Along the side of a robot mower's hood, hanging flaps keep thrown stones in; this one closes the stretch behind the widest point, on both sides of the machine, so 200 are needed a year. Its seam, taken as datum, is straight, 155 mm long and 11 mm deep, under a cloth skirt 200 mm above the ground. The next flap forward overlaps its front end. It must swing freely over tufts, not drag on level ground, and stand sun, wet and washing.

The flap has to stop small stones yet yield to grass, so it is limp: 1 mm coated fabric, laser cut, with no stiffener.

It is 153 mm wide, which leaves 1 mm at each end of the seam. The free part is 180 mm long and hangs nearly upright, so its hem stays about 20 mm above level ground. Longer would drag in every dip, and shorter would let stones out.

At the top a tab, 12 mm deep, goes 11 mm under the skirt and is sewn there; the last 1 mm keeps the crease clear of the seam's edge. Its sides taper in by 3 mm, so its corners don't show past the seam. The fabric is creased hot where tab and flap meet, with a 3 mm radius, and swings at that line instead of pulling at the stitches.

CAD program (CadQuery, mm):

```python
"""Aft flap, drawn as it lies when the mowing deck is turned over: it slopes 30 degrees from the tab toward +z, which is up at work, when the flap hangs toward -z.
The origin is the middle of the seam's outer edge, on the tab's underside at work; +y points out from the hood."""

import math
import cadquery as cq

CLOTH = 1
FOLD_R = 3
SIDE_FLAP_L = 180
SIDE_FLAP_DROOP = 30
SEAM_W = 11
SEAM = (28, 183)  # the flap's ends along the rim's side


def sin(angle):
    return math.sin(math.radians(angle))


def cos(angle):
    return math.cos(math.radians(angle))


def on_fold(r, angle):
    """A point (y, z) of the fold, so far round from the tab."""
    return (CLOTH + r * sin(angle), CLOTH + FOLD_R - r * cos(angle))


w = (SEAM[1] - SEAM[0]) / 2 - 1

# A tab that is sewn under the skirt's seam, and the flap along +y
tab = (
    cq.Workplane("XY")
    .polyline([(3 - w, -SEAM_W), (w - 3, -SEAM_W), (w, CLOTH), (-w, CLOTH)])
    .close()
    .extrude(CLOTH)
)

flap = (
    cq.Workplane("YZ")
    .moveTo(CLOTH, 0)
    .threePointArc(on_fold(FOLD_R + CLOTH, SIDE_FLAP_DROOP / 2), on_fold(FOLD_R + CLOTH, SIDE_FLAP_DROOP))
    .polarLine(SIDE_FLAP_L, SIDE_FLAP_DROOP)
    .polarLine(CLOTH, SIDE_FLAP_DROOP + 90)
    .lineTo(*on_fold(FOLD_R, SIDE_FLAP_DROOP))
    .threePointArc(on_fold(FOLD_R, SIDE_FLAP_DROOP / 2), (CLOTH, CLOTH))
    .close()
    .extrude(w, both=True)
)

result = tab.union(flap)
```
